- Ends the swing of a robot's turret if the control fails.
- Datum: floor and the turret's vertical axis.
- What hits it: a 16 mm wide dog with a polyurethane buffer on each flank, 30 diameter and 23 long. Buffer centres run at radius 230, 189 above the floor. Contact is due at 170.5° from mid-swing, either way.
- Blow: 175 J. The buffer absorbs 130 J, by which point it pushes with 23 kN.
- What it stands on: an iron boss 54 (radial) x 100, 26 thick, centred at radius 232, top face 170 high. It may be pocketed 12 deep.
- Above 202 the turret's rim turns, radius 214.
- May be replaced after a full blow. 300 a year, plus spares.

The buffer leaves 45 J over. At 23 kN that is 2 mm of travel, so I let the block itself give way and choose mild steel S235, which bends without cracking.

The post is 30 mm long radially and 46 mm tall with its foot, which covers the buffer's height and stays outside the rim. Its flanks follow the 9.5° left at each end of the swing, so the buffers land flat; that makes it 10 mm wide inside and 20 outside. The force acts 17 mm above the foot: 23,000 × 17 / (30 × 14.8² / 4) = 238 MPa, just where S235 yields right through.

The foot, 30 x 76 x 14 mm, sits 12 mm deep in the pocket, which takes the shear. Two counterbored M8 screws, 54 mm apart, only hold it down, so a bent block is quickly changed. It is milled from bar.

CAD program (FreeCAD, mm):

```python
"""Stop block. The origin is the middle of the foot's underside, 158 above the floor and 232 from the turret's axis, which lies toward +x; z is up."""

import math

import FreeCAD as App
import Part
from FreeCAD import Vector

CLEARANCE = {3: 3.4, 4: 4.5, 5: 5.5, 6: 6.6, 8: 9, 10: 11, 14: 15.5, 16: 18}


def corners(across, along, centre=(0, 0)):
    """Spots at the corners of a rectangle."""
    return [(centre[0] + u * across / 2, centre[1] + v * along / 2) for u, v in ((1, 1), (-1, 1), (-1, -1), (1, -1))]


TRAVEL = {"J1": (-170, 170), "J2": (-85, 120), "J3": (-165, 85), "J4": (-180, 180), "J5": (-135, 135), "J6": (-360, 360)}
OVERRUN = {"J1": 0.5, "J2": 0.5, "J3": 0.2}  # past the travel, where the buffers touch
BUFFER_HEIGHT = 23
DOG_W = 16
STOP_BLOCK = (30, 46)
STOP_FOOT = (76, 14, 9)
STOP_BLOCK_X = -232
STOP_BLOCK_SPOTS = [(0, -27), (0, 27)]
STOP_BLOCK_SEAT = (14, 8.5)  # counterbore: diameter, depth


def prism(points, height, radius):
    """An upright body through corners (u, v), with its upright edges rounded."""
    points = [Vector(u, v, 0) for u, v in points]
    body = Part.Face(Part.makePolygon(points + points[:1])).extrude(Vector(0, 0, height))
    return body.makeFillet(radius, [e for e in body.Edges if e.BoundBox.ZLength > height / 2])


def stop_block_plan():
    """Its sides lie flat against the buffers."""
    gap = math.radians(180 - TRAVEL["J1"][1] - OVERRUN["J1"])
    half = lambda u: -(STOP_BLOCK_X + u) * math.tan(gap) - (DOG_W / 2 + BUFFER_HEIGHT) / math.cos(gap)
    return [(u, side * half(u)) for u, side in corners(STOP_BLOCK[0], 2)]


def drill(body):
    """Clearance holes through the foot, counterbored from above."""
    d, (seat_d, seat_depth), top = CLEARANCE[8], STOP_BLOCK_SEAT, STOP_FOOT[1]
    for x, y in STOP_BLOCK_SPOTS:
        body = body.cut(Part.makeCylinder(d / 2, top + 1, Vector(x, y, -0.5)))
        body = body.cut(Part.makeCylinder(seat_d / 2, seat_depth + 0.5, Vector(x, y, top - seat_depth)))
    return body


foot = prism(corners(STOP_BLOCK[0], STOP_FOOT[0]), STOP_FOOT[1], STOP_FOOT[2])
block = foot.fuse(prism(stop_block_plan(), STOP_BLOCK[1], 2)).removeSplitter()

result = drill(block)
Part.show(result)
```
